Last gear before a robot's tool-joint reducer. Positions run from the point where the two bevel axes cross, along this gear's axis.

It meshes at 90 degrees and 1:1 with a 12-tooth bevel of module 4, whose straight stub teeth are 9 mm wide. A 30 x 62 x 16 ball bearing carries it from 42 to 58, and a shim of about 0.5 mm in front of the inner ring sets the mesh. Behind the bearing is the reducer's input gear, with an internal involute spline from 58 to 82: module 1, 23 teeth, 20 degrees. An M6 screw through that gear's end wall draws the two together.

Peak torque is 37.5 N m, reversing, at up to 2,550 rpm, in grease. We need 400 a year.

Mean pitch diameter is 41.6 mm, so the peak puts 37.5 / 0.0208 = 1,800 N on a tooth. With a form factor of 0.35 that is 1,800 / (9 x 3.47 x 0.35) = 165 MPa at the root. Case-hardened 16MnCr5 takes this reversing and keeps the flanks hard.

The blank is turned and its twelve straight teeth are milled; at 400 a year that avoids a dedicated bevel generator. Round roots keep the stress down.

Behind the head a 36 mm shoulder ends at 41.5, which leaves room for the shim, and the 30 mm seat is ground for the bearing. The spline's teeth run from 66 to 82. In front of them a 20 mm neck lets the hob run out. It is the thinnest section: 16 x 37,500 / (π x 20³) = 24 MPa. The end is tapped M6, 12 deep, which stops short of the neck.

The model, in FreeCAD:

```python
"""Output bevel."""

import math
import FreeCAD as App
import Part
from FreeCAD import Vector

LEAD_IN = 0.5
K5 = 0.01  # shaft over bore at bearing seats, ISO 286 k5
BACKLASH = 0.2
SPLINE_MODULE, SPLINE_TEETH = 1, 23
SPLINE_Z0, SPLINE_Z1, SPLINE_NECK = 66, 82, 57.5  # the hob runs out in a neck, from SPLINE_NECK to the teeth
TIP, NECK, SPLINE_PLAY = 2, -3, 0.05
BEVEL_MODULE, BEVEL_ADDENDUM = 4, 0.8  # straight stub teeth with round roots
SMALL_BEVEL = (12, 9)  # teeth, face width
AXIS = Vector(0, 0, 1)


def polar(r, angle, x=0, y=0):
    return x + r * math.cos(math.radians(angle)), y + r * math.sin(math.radians(angle))


def half_tooth(module, teeth, r, thinner=BACKLASH / 2):
    """Half the angle, in degrees, that a 20 degree involute tooth spans at radius r."""
    pitch, pressure = module * teeth / 2, math.radians(20)
    roll = math.acos(min(1, pitch * math.cos(pressure) / r))
    return math.degrees((math.pi * module / 2 - thinner) / (2 * pitch) + math.tan(pressure) - pressure - math.tan(roll) + roll)


def tooth_line(module, teeth, thinner=BACKLASH / 2, addendum=1):
    """The closed line round the teeth of a gear or a splined shaft."""
    pitch = module * teeth / 2
    radii = (pitch - 1.25 * module, max(pitch * math.cos(math.radians(20)), pitch - 0.9 * module), pitch, pitch + addendum * module)
    flank = [(r, half_tooth(module, teeth, r, thinner)) for r in radii]
    flank[0] = (radii[0], flank[0][1] + math.degrees(0.1 * module / radii[0]))
    edges = []
    for i in range(teeth):
        middle = 360 * i / teeth
        rising, falling = ([Vector(*polar(r, middle + side * half)) for r, half in flank] for side in (-1, 1))
        next_root = Vector(*polar(radii[0], middle + 360 / teeth - flank[0][1]))
        edges += [Part.makeLine(rising[0], rising[1]),
                  Part.Arc(rising[1], rising[2], rising[3]).toShape(),
                  Part.makeLine(rising[3], falling[3]),
                  Part.Arc(falling[3], falling[2], falling[1]).toShape(),
                  Part.makeLine(falling[1], falling[0]),
                  Part.makeLine(falling[0], next_root)]
    return Part.Wire(edges)


def cone_point(along, above):
    """(radius, z) of a point so far along a mitre gear's pitch cone, and so far above it."""
    return (along + above) / math.sqrt(2), (along - above) / math.sqrt(2)


def bevel_gap(teeth):
    """Half a tooth gap on the back cone, as (height above the pitch cone, half width): root, foot, pitch, tip."""
    virtual = teeth * math.sqrt(2)
    pitch = BEVEL_MODULE * virtual / 2
    radii = [pitch + BEVEL_MODULE * height for height in (-BEVEL_ADDENDUM, 0, 1.1)]
    foot, middle, tip = (polar(r, 180 / virtual - half_tooth(BEVEL_MODULE, virtual, r), -pitch) for r in radii)
    return (foot[0] - 0.95 * foot[1], 0), foot, middle, tip


teeth, face = SMALL_BEVEL
heel = BEVEL_MODULE * teeth / math.sqrt(2)

# One tooth gap, tapering towards the apex of the pitch cone
along = Vector(1, 0, 1).normalize()
above = Vector(1, 0, -1).normalize()
profiles = []
for size in (0.97 - face / heel, 1.03):
    root, foot, middle, tip = ((along * heel + above * h + Vector(0, w, 0)) * size for h, w in bevel_gap(teeth))
    foot2, middle2, tip2 = (Vector(p.x, -p.y, p.z) for p in (foot, middle, tip))
    profiles.append(Part.Wire([Part.Arc(foot, root, foot2).toShape(),
                               Part.Arc(foot2, middle2, tip2).toShape(),
                               Part.makeLine(tip2, tip),
                               Part.Arc(tip, middle, foot).toShape()]))
gap = Part.makeLoft(profiles, True, True)

# Turned blank, with a lead-in on each square outside corner
toe, tip, root = 1 - face / heel, BEVEL_ADDENDUM * BEVEL_MODULE, -1.6 * BEVEL_MODULE
dish, back = cone_point(heel * toe, root * toe), cone_point(heel, root)
collar, seat = 36 / 2, (30 + K5) / 2
spline_tip = SPLINE_MODULE * (SPLINE_TEETH + TIP) / 2
neck = SPLINE_MODULE * (SPLINE_TEETH + NECK) / 2
section = [
    cone_point(heel * toe, tip * toe),
    cone_point(heel, tip),
    back,
    (collar, back[1]),
    (collar, 41.5 - LEAD_IN),
    (collar - LEAD_IN, 41.5),
    (seat, 41.5),
    (seat, SPLINE_NECK - LEAD_IN),
    (seat - LEAD_IN, SPLINE_NECK),
    (neck, SPLINE_NECK),
    (neck, SPLINE_Z0),
    (spline_tip, SPLINE_Z0),
    (spline_tip, SPLINE_Z1 - LEAD_IN),
    (spline_tip - LEAD_IN, SPLINE_Z1),
    (0, SPLINE_Z1),
    (0, dish[1]),
    dish,
]
points = [Vector(r, 0, z) for r, z in section]
piece = Part.Face(Part.makePolygon(points + points[:1])).revolve(Vector(0, 0, 0), AXIS, 360)
piece.rotate(Vector(0, 0, 0), AXIS, 165)  # the seam falls in a gap of both the gear and the spline

# Bevel teeth
piece = piece.cut([gap.rotated(Vector(0, 0, 0), AXIS, (180 + 360 * i) / teeth) for i in range(teeth)])

# M6 tapped hole in the shaft end: drilled 14 deep, thread 12 deep
piece = piece.cut(Part.makeCylinder(5 / 2, 14, Vector(0, 0, SPLINE_Z1 - 14)))
piece = piece.cut(Part.makeCylinder(6 / 2, 12, Vector(0, 0, SPLINE_Z1 - 12)))

# Gaps between the spline teeth
length = SPLINE_Z1 - SPLINE_Z0
splined = Part.Face(tooth_line(SPLINE_MODULE, SPLINE_TEETH, SPLINE_PLAY, 1.1)).extrude(Vector(0, 0, length))
splined.translate(Vector(0, 0, SPLINE_Z0))
gaps = Part.makeCylinder(spline_tip + 1, length, Vector(0, 0, SPLINE_Z0)).cut(splined)
piece = piece.cut(gaps)

result = piece
Part.show(result)
```
